Twelve ready-wound coils must slide on from outside over the teeth of a servo motor's stator, and this is one layer of those teeth in a stack 22.5 mm long. From the motor's axis outward, a rotor 33.3 mm across turns inside at up to 4,500 rpm, the coil formers occupy radii of 18.9 to 30.45 mm, and a separate outer ring receives the tooth ends in notches 5.24 mm wide with their floors at 31.3 mm, at 15° and every 30° on. Each tooth carries up to 0.17 mWb from the magnet at 300 Hz, and the yearly output is 20,000 motors.

If the coils come from outside, the teeth must be open there and joined at the bore. All twelve therefore form one star, linked by bridges 0.5 mm wide. The bridges short-circuit a little flux, about 2 T × 0.5 × 22.5 mm = 0.02 mWb each before they saturate, but they spare the handling of twelve loose teeth.

Each tooth is 5.2 mm wide with parallel flanks, so a former slides freely down it, and carries 0.17 mWb / (5.2 × 22.5 mm) = 1.45 T. Below 18.85 mm it widens to a shoe that gathers flux from the rotor. The bore is 34 mm, which leaves 0.35 mm of air.

The ends reach 31.31 mm, 0.01 mm past the floors of the ring's notches, so the ring is slid on warm and shrinks onto them for a tight magnetic joint. Layers are 0.5 mm electrical steel against eddy currents. The progressive die locks them with one dimple in every tooth, at a radius of 26 mm.

CAD program (CadQuery, mm):

```python
"""Tooth lamination."""

import cadquery as cq

SLOTS, FIRST_TOOTH = 12, 195
STATOR_BORE = 34
LAYER_T = 0.5
TOOTH_W, SHOE_W, SHOE_TIP, SHOE_ROOT, BRIDGE_W = 5.2, 8.1, 16.9, 18.85, 0.5
NOTCH_AT = 31.3
TOOTH_FIT = 0.02
PUNCH_R = 0.3
DIMPLE_D = 1.5
DIMPLE_H = 0.25
TOOTH_DIMPLE_R = 26


def tooth_star():
    """Twelve teeth, which thin bridges join round the bore."""
    flank = [(SHOE_TIP, SHOE_W / 2), (SHOE_ROOT, TOOTH_W / 2), (NOTCH_AT + TOOTH_FIT / 2, TOOTH_W / 2)]
    tooth = (
        cq.Workplane("XY")
        .polyline([(x, -y) for x, y in flank] + flank[::-1])
        .close()
        .extrude(LAYER_T)
        .edges("|Z and >X")
        .fillet(PUNCH_R + 0.1)
    )
    star = cq.Workplane("XY").circle(STATOR_BORE / 2 + BRIDGE_W).extrude(LAYER_T)
    for k in range(SLOTS):
        star = star.union(tooth.rotate((0, 0, 0), (0, 0, 1), FIRST_TOOTH + 360 * k / SLOTS))
    return star.cut(cq.Workplane("XY").circle(STATOR_BORE / 2).extrude(LAYER_T))


def dimples(z):
    return (
        cq.Workplane("XY", origin=(0, 0, z))
        .polarArray(TOOTH_DIMPLE_R, FIRST_TOOTH, 360, SLOTS)
        .circle(DIMPLE_D / 2)
        .extrude(-DIMPLE_H)
    )


result = tooth_star().union(dimples(0)).cut(dimples(LAYER_T))
```
